This is the left half of a tilting platform's body, drawn out to its left bearing. Datum: the tilt axis, x 0 in the middle, y to the rear, z up.

- Right half: meets yours at x −4; two tongues as high as the body, y −21.8 to −17.1 and 6.1 to 10.8, reach on to x −5, carry the servo's ears and pilot your half. Body outline 46 mm wide, y −27 to 16, z ±6.8, between a deck and a cover.
- Servo: ears x −7 to −5, y −21.6 to 10.6; case front x −11; gear cap to x −15.
- Coupling: 9.6 mm across, x −20 to −29.8. It stands still; its arm, x −20 to −25.4, reaches y −11, with a 2.5 mm tip radius at 8.5 mm, and must stop the body within 5° past ±15°.
- A 6 mm shaft runs out to x −52.2, and goes on as a 3.9 mm journal through a flanged bush (4 mm bore, 6.08 × 3.5 mm outside, flange 8 × 1 mm).
- The post's inner face is at x −58.5.
- M2.5 screws pass at (−11.8, 11.9) and (−12.6, −19.2); payload screws at (−17, −14) and (−17, 8).
- A cap with a 13.75 mm pilot, 2.4 mm long, closes the front at x −46.

Stall torque 0.15 N·m; 100 a year.

Half body, link and bearing boss are one PETG print, so no joint lies between this half of the body and its bearing. It stands on its split face, which puts the shaft's bore upright and round; overhangs get supports.

The bush sits in a reamed seat under a spot face at x −56.1, and the boss ends at x −57.3, 1.2 mm from the post. The shaft's bore is 6.8 mm right up to the bush, so the 6 mm shaft clears it by 0.4 mm all round and only the bush bears.

The coupling's room has its roof and floor 5.2 mm from the axis. The arm touches when sin θ = (5.2 − 2.5) / 8.5, at 18.5°, which is 3.5° past the range. At stall that is about 19 N on a wall of at least 1.4 mm.

Round the payload holes, 5.2 mm spigots above and below set the deck and cover in place. A 14 mm pocket in the boss takes the cap's pilot.

The model, in CadQuery:

```python
"""Left link. The left half of the platform's body, drawn out into the link and its round boss."""

from math import acos, cos, radians, sin
import cadquery as cq

M25_CLEAR = 2.9
SEAM = 0.4  # chamfer that marks a seam
LEAD_IN = 0.4
SERVO_L = 22.8
SERVO_NOSE = 5.9
SERVO_MID = SERVO_L / 2 - SERVO_NOSE
EAR_L = 32.2
EAR_T = 2
EAR_DOWN = 4
CAP_H, BUMP_X, BUMP_D, BUMP_H = 4, 6.2, 5.4, 2.8
SPLINE_L = 4
SERVO_PLAY = 0.2
HORN_WEB = 1
HORN_REACH = 8.5
BUSH_SEAT = 6
BUSH_L = 3.5
FLANGE_D = 8
FLANGE_T = 1
BUSH_CHAMFER = 0.3
TILT = 15
BODY_W, BODY_FRONT, BODY_WAIST, BODY_REAR, BODY_R, BODY_HALF = 46, -27, -10, 16, 8, 6.8
SPLIT_X = -4
SEAT_X = SPLIT_X - 1  # the tilt servo's seat
PLATE_HOLES = [(sx * 17, y) for sx in (1, -1) for y in (-14, 8)]  # right through the body: M2.5 screws hold the payload from below
BODY_SCREWS = [(17.6, -3.5), (4, 10), (-11.8, 11.9), (-12.6, -19.2)]  # from below, two through each link
SPIGOT_D = 5.2
SPIGOT_H = 1.6
BOSS_X, BOSS_R, BOSS_FRONT, BOSS_REAR, NECK_TOP = -46, 11.3, -10, 7.5, 6
DISC_SPIGOT, DISC_SPIGOT_L = 14, 2.4
TILT_SERVO_X = SEAT_X - EAR_DOWN - EAR_T
TILT_HORN_X = TILT_SERVO_X - CAP_H - SPLINE_L - HORN_WEB
COUPLING_L = 9.8
CRANK_TIP_R = 2.5
CRANK_PAST = 3.5
COUPLING_ROOM = round(HORN_REACH * sin(radians(TILT + CRANK_PAST)) + CRANK_TIP_R, 1)
SHAFT_ROOM = 6.8
THRUST_GAP = 0.4
LEFT_SEAT = BOSS_X - BOSS_R + FLANGE_T + 0.2  # the spot face under the left bush's flange
X, Y = cq.Vector(1, 0, 0), cq.Vector(0, 1, 0)


def front(x, y):
    """Workplane seen from the front; it extrudes toward the viewer."""
    return cq.Workplane("XZ", origin=(x, y, 0))


def pad(xs, ys, zs):
    size = [abs(b - a) for a, b in (xs, ys, zs)]
    return cq.Workplane("XY").box(*size).translate(tuple(sum(span) / 2 for span in (xs, ys, zs)))


def bore(at, way, d, depth, lead_in=0):
    """The tool for a round hole that starts at a point and runs the given way."""
    tool = cq.Workplane(cq.Plane(origin=at, normal=way)).circle(d / 2).extrude(depth)
    if lead_in:
        cone = cq.Solid.makeCone(d / 2 + lead_in, d / 2, lead_in, cq.Vector(at), way)
        tool = tool.union(cq.Workplane(obj=cone))
    return tool


SERVO_ROOM = (SERVO_NOSE - SERVO_L - SERVO_PLAY, SERVO_NOSE + SERVO_PLAY)
BAND = (-BODY_HALF, BODY_HALF)
EAR_ROOM = (-SERVO_MID - EAR_L / 2 - 2 * SERVO_PLAY, -SERVO_MID + EAR_L / 2 + 2 * SERVO_PLAY)


def body_band():
    """The platform's body: bowed in front, square with round corners behind."""
    bow = (
        cq.Workplane("XY", origin=(0, BODY_WAIST, -BODY_HALF))
        .ellipse(BODY_W / 2, BODY_WAIST - BODY_FRONT)
        .extrude(2 * BODY_HALF)
    )
    return (
        pad((-BODY_W / 2, BODY_W / 2), (BODY_WAIST, BODY_REAR), BAND)
        .edges("|Z and >Y").fillet(BODY_R)
        .union(bow)
        .faces("|Z").edges().chamfer(SEAM)
    )


def body_seam():
    return (
        cq.Workplane("XY")
        .pushPoints([(SPLIT_X, BODY_FRONT + 0.2), (SPLIT_X, BODY_REAR)])
        .polygon(4, 2 * SEAM * 2 ** 0.5)
        .extrude(2 * BODY_HALF, both=True)
    )


half, bulge = BODY_W / 2, BODY_WAIST - BODY_FRONT
neck, inner = BOSS_X + BOSS_R, BOSS_R - SEAM - 0.1
touch = acos(half / -neck)  # where the link's front face meets the body's bow
blend = (-half * cos(touch), BODY_WAIST - bulge * sin(touch))

flank = (
    front(0, BOSS_REAR)
    .polyline([(BOSS_X, -BODY_HALF), (SPLIT_X, -BODY_HALF), (SPLIT_X, BODY_HALF), (-half, BODY_HALF), (neck + 2, NECK_TOP), (BOSS_X, NECK_TOP)])
    .close()
    .extrude(BODY_W)
    .union(front(BOSS_X, BOSS_REAR).circle(inner).extrude(BODY_W))
    .edges("|Y").filter(lambda e: e.Center().x < neck).fillet(3)
)
plan = (
    cq.Workplane("XY")
    .polyline([(BOSS_X - 2 * BOSS_R, BOSS_FRONT), (neck, BOSS_FRONT), blend, (blend[0], BOSS_REAR), (BOSS_X - 2 * BOSS_R, BOSS_REAR)])
    .close()
    .extrude(2 * BOSS_R, both=True)
)
barrel = (
    front(BOSS_X, BOSS_REAR)
    .circle(BOSS_R)
    .extrude(BOSS_REAR - BOSS_FRONT)
    .faces("|Y").edges().chamfer(SEAM)
)
link = (
    flank.intersect(plan)
    .union(barrel)
    .union(body_band())
    .cut(pad((SPLIT_X, BODY_W), (-BODY_W, BODY_W), BAND))
    .cut(body_seam())
)

# Room for the servo's ears with their screws, its case and its gear cap
link = (
    link.cut(pad((SPLIT_X, SEAT_X - EAR_T - 2.4), EAR_ROOM, BAND))
    .cut(pad((SPLIT_X, TILT_SERVO_X - 0.4), SERVO_ROOM, BAND))
    .cut(bore((TILT_SERVO_X, 0, 0), -X, 2 * (SERVO_NOSE + SERVO_PLAY), CAP_H + 0.4))
    .cut(bore((TILT_SERVO_X, -BUMP_X, 0), -X, BUMP_D + 0.8, BUMP_H + 0.4))
)

# The coupling's room, whose roof and floor stop its arm
arm_room = HORN_REACH + CRANK_TIP_R + THRUST_GAP
link = link.cut(
    cq.Workplane("YZ", origin=(TILT_SERVO_X, 0, 0))
    .moveTo(0, COUPLING_ROOM)
    .lineTo(-arm_room, COUPLING_ROOM)
    .lineTo(-arm_room, -COUPLING_ROOM)
    .lineTo(0, -COUPLING_ROOM)
    .threePointArc((COUPLING_ROOM, 0), (0, COUPLING_ROOM))
    .close()
    .extrude(TILT_HORN_X - COUPLING_L - THRUST_GAP - TILT_SERVO_X)
)

# The shaft's way, full width up to the bush's end, and the bush's seat under a spot face in the boss's rim
link = (
    link.cut(bore((SPLIT_X, 0, 0), -X, SHAFT_ROOM, SPLIT_X - LEFT_SEAT - BUSH_L))
    .cut(bore((LEFT_SEAT + BUSH_L, 0, 0), -X, BUSH_SEAT, BOSS_R, (SHAFT_ROOM - BUSH_SEAT) / 2))
    .cut(bore((LEFT_SEAT, 0, 0), -X, FLANGE_D + 0.6, BOSS_R))
    .cut(bore((LEFT_SEAT, 0, 0), X, BUSH_SEAT, BUSH_L, BUSH_CHAMFER))
    .cut(bore((BOSS_X, BOSS_FRONT, 0), Y, DISC_SPIGOT, DISC_SPIGOT_L + 0.6, LEAD_IN))
)

spigots = (
    cq.Workplane("XY", origin=(0, 0, BODY_HALF))
    .pushPoints(PLATE_HOLES[2:])
    .circle(SPIGOT_D / 2)
    .extrude(SPIGOT_H)
    .faces(">Z").edges().chamfer(LEAD_IN)
)
screws = (
    cq.Workplane("XY")
    .pushPoints(PLATE_HOLES[2:] + BODY_SCREWS[2:])
    .circle(M25_CLEAR / 2)
    .extrude(BODY_HALF + SPIGOT_H, both=True)
)
link = link.union(spigots).union(spigots.mirror("XY")).cut(screws)

result = link
```
